In this tube runs the piston of a stacker's single-acting lift cylinder, at up to 185 bar over a 625 mm stroke. Heights are from the tube's lower end. Below, it joins a 60 mm round base whose 49.6 mm spigot enters 8 mm and carries the piston at rest. The piston is 46 mm long and 49.4 mm in diameter, with a seal that measures 51.3 mm when free and works in a 50 mm bore.

At the top a gland with a 51.94 mm pilot enters as far as 679 mm and stops the piston there, with up to 36.3 kN. It screws into a collar of 59 mm bore that slides 30 mm over the tube, is welded to it and ends the tube at 693 mm. A frame saddle of 60.5 mm bore steadies the tube between 573 and 598 mm. A carriage part with an arc of 73 mm diameter passes along the outside. Needed: 200 a year.

The seal needs a smooth, true bore, so the part starts as honed S355 cylinder tube and only its ends are turned. With 60 mm outside and 50 mm inside, 185 bar gives 103 MPa of hoop stress at the bore, and 6.5 mm remains to the passing arc.

At the top, the mouth is opened to 52 mm for 15 mm. The free seal drops in and a 15° cone then squeezes it to size. The same mouth centres the gland. Outside, a 58.95 mm seat takes the collar. All three are cut in one chucking, clocked on the bore, so the rod runs in line. The thinnest ring there has 606 mm² and sees at most 60 MPa when the piston pushes on the gland. No oil pressure reaches it.

The lower end is bevelled at 35° down to 52 mm. With a matching bevel on the base it makes a V that can be welded right through.

CAD program (CadQuery, mm):

```python
"""Barrel."""

import math
import cadquery as cq

BORE = 50
BARREL_D = 60
WELD_ROOT_D, WELD_ANGLE = BORE + 2, 35              # barrel and base form a V, welded through onto the base's spigot: 42 MPa at 185 bar
WELD_BEVEL = (BARREL_D - WELD_ROOT_D) / 2 * math.tan(math.radians(WELD_ANGLE))
SEAT_Z = 447
BASE_H = 40
BARREL_TOP = 1180
COLLAR_SEAT, COLLAR_LAP, MOUTH_D, MOUTH_L, MOUTH_ANGLE = 59, 30, 52, 15, 15   # the collar's seat, the gland's seat and the seal's lead-in are turned true to the bore


def make_barrel():
    top, seat, cone = BARREL_TOP - SEAT_Z - BASE_H, COLLAR_SEAT - 0.05, (MOUTH_D - BORE) / 2 / math.tan(math.radians(MOUTH_ANGLE))
    return (
        cq.Workplane("XZ")
        .polyline([
            (BORE / 2, 0),
            (WELD_ROOT_D / 2, 0),
            (BARREL_D / 2, WELD_BEVEL),
            (BARREL_D / 2, top - COLLAR_LAP - 1),
            (seat / 2, top - COLLAR_LAP - 1),
            (seat / 2, top),
            (MOUTH_D / 2, top),
            (MOUTH_D / 2, top - MOUTH_L),
            (BORE / 2, top - MOUTH_L - cone),
        ])
        .close()
        .revolve(360, (0, 0), (0, 1))
        .faces(">Z").edges().chamfer(0.5)
    )


result = make_barrel()
```
